Each leg of a powered suit hangs on two plain hinges, and each hinge pin needs its two ends closed so that nothing slides off. One design should serve all eight ends.

- Pins: 12 mm across, with an M6 thread 10 mm deep in each end. M6 x 12 countersunk screws are stocked.
- On two hinges the bore round the pin is 14 mm and the arm turns under the part; there each end of the pin stands 0.3 mm proud of the arm, so that the screwed-down part leaves it free. On the other two it is 12 mm, and the part pulls a fork in until the part meets the pin's end.
- On the fork, a stop dowel goes in after this part. Its near edge is 11 mm from the pin's axis.
- The part may stand out 10 mm at most, as the wearer's back is close.
- Thrust along the pin: up to 375 N.
- Clothing brushes past; rain.
- Eighty a year.

The dowel sets the size: a disc of 20 mm across leaves 1 mm to its edge, and still overlaps the larger bore by 3 mm all round. Under 375 N that ring of 160 mm² sees 2.3 MPa.

A thickness of 4 mm takes the whole countersunk head, so nothing stands proud to catch clothing, and 8 mm of the screw is left for the pin's thread. Under the cone, 0.6 mm of the 6.6 mm hole stays cylindrical, so the screw doesn't bear on a knife edge.

The outer rim has a 1.5 mm chamfer. The cap is turned, drilled and countersunk from 303 bar, then tumbled and passivated. Bare stainless suits a face that rubs on a moving arm, where a coating would wear off.

The part in FreeCAD (millimetres):

```python
"""Pin cap."""

import FreeCAD as App
import Part
from FreeCAD import Vector

CLEAR = {2: 2.2, 2.5: 2.7, 3: 3.4, 4: 4.5, 5: 5.5, 6: 6.6}
HEADS = {"ISO4762": {2: (3.8, 2, 1.5), 3: (5.5, 3, 2.5), 4: (7, 4, 3), 5: (8.5, 5, 4), 6: (10, 6, 5)},
         "ISO7380": {2.5: (4.7, 1.4, 1.5), 3: (5.7, 1.65, 2), 4: (7.6, 2.2, 2.5), 5: (9.5, 2.75, 3), 6: (10.5, 3.3, 4)},
         "ISO10642": {3: (6.72, 1.86, 2), 4: (8.96, 2.48, 2.5), 5: (11.2, 3.1, 3), 6: (13.44, 3.72, 4)}}
PIN_CAP_D = 20
PIN_CAP_T = 4

head, hole = HEADS["ISO10642"][6][0] / 2, CLEAR[6] / 2

p = Part.makeCylinder(PIN_CAP_D / 2, PIN_CAP_T - 1.5)
p = p.fuse(Part.makeCone(PIN_CAP_D / 2, PIN_CAP_D / 2 - 1.5, 1.5, Vector(0, 0, PIN_CAP_T - 1.5)))
p = p.cut(Part.makeCylinder(hole, PIN_CAP_T))
p = p.cut(Part.makeCone(hole, head, head - hole, Vector(0, 0, PIN_CAP_T - head + hole)))

result = p.removeSplitter()
Part.show(result)
```
